This is the steering column of a UAV's sprung nose leg. Heights run up from its foot.
- 0 to 15 mm: a knuckle with a 20.1 mm bore is silver-brazed on by induction, so that the tube above keeps its temper. The trailing wheel arm hangs from it.
- A stack of disc springs, 16 mm outside, works inside the column and must be guided by it. A 4 mm pin, lying across the aircraft, pushes it up from 40 to 47 mm and must stop at both ends.
- 131 to 143 mm: a thrust collar, 20.1 mm bore, with a 4 mm press pin at 137 mm, fore and aft, which also holds the springs' end plug.
- 143 to 209.5 mm: two plain bushes that close to 20 mm when pressed in. The column turns ±30° in them.
- 210 to 225 mm: a steering lever, 20.0 mm bore, with a 4 mm press pin at 217.5 mm, fore and aft.

The springs push with up to 1.8 kN. An edge struck at 3 g bends the column by 66 N m at the collar. It works outdoors; 60 a year.

Bending at the collar decides the tube. I take 20 mm outside with a 1.8 mm wall. The pin's holes lie on the front and back, where fore-and-aft bending is worst, and leave a section modulus of about 312 mm³: 66,000 ÷ 312 = 212 MPa. Quenched and tempered 42CrMo4 yields at 650 MPa, which leaves room for the peak at the holes' edges.

The bore is then 16.4 mm, which guides the 16 mm springs with 0.2 mm all round.

The tube is sawn to 225 mm. Two upright slots, 11 × 4.2 mm, let the spring's pin travel 7 mm, and their ends are its stops. They lie at the sides, where fore-and-aft bending is least.

From 143 mm up the tube is ground to 19.9 mm, so that it turns freely in bushes that have closed to 20. Below that it keeps its full diameter for collar and knuckle. The press-pin holes are 3.97 mm. Zinc plating keeps rust off the outside. It is done after the knuckle is brazed on, as zinc in the joint would fume and spoil it. It hardly reaches into the bore, which is greased together with the springs.

The part in CadQuery (millimetres):

```python
"""Strut tube."""

from math import sqrt
import cadquery as cq

STRUT_D = 20
STRUT_WALL, STRUT_LENGTH, JOURNAL_D = 1.8, 225, 19.9  # ground where it turns: the bushes close to 20 as they are pressed in
PIVOT = (-26, 7.5)
PIN_D = 4
PIN_PRESS = 0.03
TRAIL = 26
LINK_PIN = (7, -36)
LINK_LENGTH = 62
STROKE = 7
COLLAR_ZS = (131, 143)
TILLER_T = 15

TRAILING = cq.Location((0, *PIVOT)) * cq.Location((0, 0, 0), (1, 0, 0), TRAIL)
LINK_FOOT = cq.Vector((TRAILING * cq.Location((0, *LINK_PIN))).toTuple()[0])
WRIST_Z = LINK_FOOT.z + sqrt(LINK_LENGTH ** 2 - LINK_FOOT.y ** 2)
COLLAR_PIN_Z, TILLER_PIN_Z = sum(COLLAR_ZS) / 2, STRUT_LENGTH - TILLER_T / 2

piece = (
    cq.Workplane("XY")
    .circle(STRUT_D / 2)
    .extrude(COLLAR_ZS[1])
    .faces(">Z")
    .workplane()
    .circle(JOURNAL_D / 2)
    .extrude(STRUT_LENGTH - COLLAR_ZS[1])
    .faces(">Z")
    .workplane()
    .hole(STRUT_D - 2 * STRUT_WALL)
)

# the wrist pin's slots end the stroke both ways
slots = (
    cq.Workplane("YZ")
    .center(0, WRIST_Z + STROKE / 2)
    .slot2D(STROKE + PIN_D, PIN_D + 0.2, 90)
    .extrude(STRUT_D, both=True)
)

pins = (
    cq.Workplane("XZ")
    .pushPoints([(0, COLLAR_PIN_Z), (0, TILLER_PIN_Z)])
    .circle((PIN_D - PIN_PRESS) / 2)
    .extrude(STRUT_D, both=True)
)

result = piece.cut(slots).cut(pins)
```
